Job: hold a row of 25 upright steel strips in the table of a laser cutter, so that they can be lifted out and replaced by hand even when splashed with slag.

Take the middle of the row as the datum. The strips are 3 mm thick, stand 62 mm apart, and cross your part at right angles. Their lower edges must sit 48 mm above three square cross bars, 60 mm wide, at 0 and ±625 mm, to which your part is fixed. The strips have teeth that start 96 mm above the bars; stay below those, out of the beam's way. The next row starts 775 mm from the datum. One strip can press down with 1.2 kN. The strips must be earthed through your part. Ten per machine makes 3000 a year.

Twenty-five accurate slots in a row are a laser job, so the comb is one flat strip of 3 mm S235, welded to the bars. It stays bare and oiled, because paint in the slots would break the earth.

It is 1548 mm long, 1 mm short of the next row at each end, and 80 high. The slots start 48 above the bars and are open at the top, so each grips its strip over 32 mm, and the comb stops 16 mm under the teeth. They are 3.8 wide: 0.8 mm of play lets a strip with some slag on it still come out.

The weak section is under a slot, where 48 mm remain. The worst place is midway between bars. There 1.2 kN on a 625 mm span gives at most 188 N m, and 188,000 / (3 x 48² / 6) is 163 MPa, under the 235 MPa yield.

The part in build123d (millimetres):

```python
"""Comb."""

from build123d import *

THICK = 3
SLAT_TIP = 888
SLAT_H = 70
SLAT_Z = SLAT_TIP - SLAT_H
SLAT_PITCH = 62
SLATS_A_FRAME = 25
FRAME_L = SLAT_PITCH * SLATS_A_FRAME
SLOTS_Y = [(k - (SLATS_A_FRAME - 1) / 2) * SLAT_PITCH for k in range(SLATS_A_FRAME)]
COMB_Z = 770
COMB_H = 80
COMB_SLOT = 3.8

with BuildPart() as comb:
    with BuildSketch(Plane.YZ):
        Rectangle(FRAME_L - 2, COMB_H, align=(Align.CENTER, Align.MIN))
        with Locations(*[(y, SLAT_Z - COMB_Z) for y in SLOTS_Y]):
            Rectangle(COMB_SLOT, COMB_H, align=(Align.CENTER, Align.MIN), mode=Mode.SUBTRACT)
    extrude(amount=THICK / 2, both=True)

result = comb.part
```
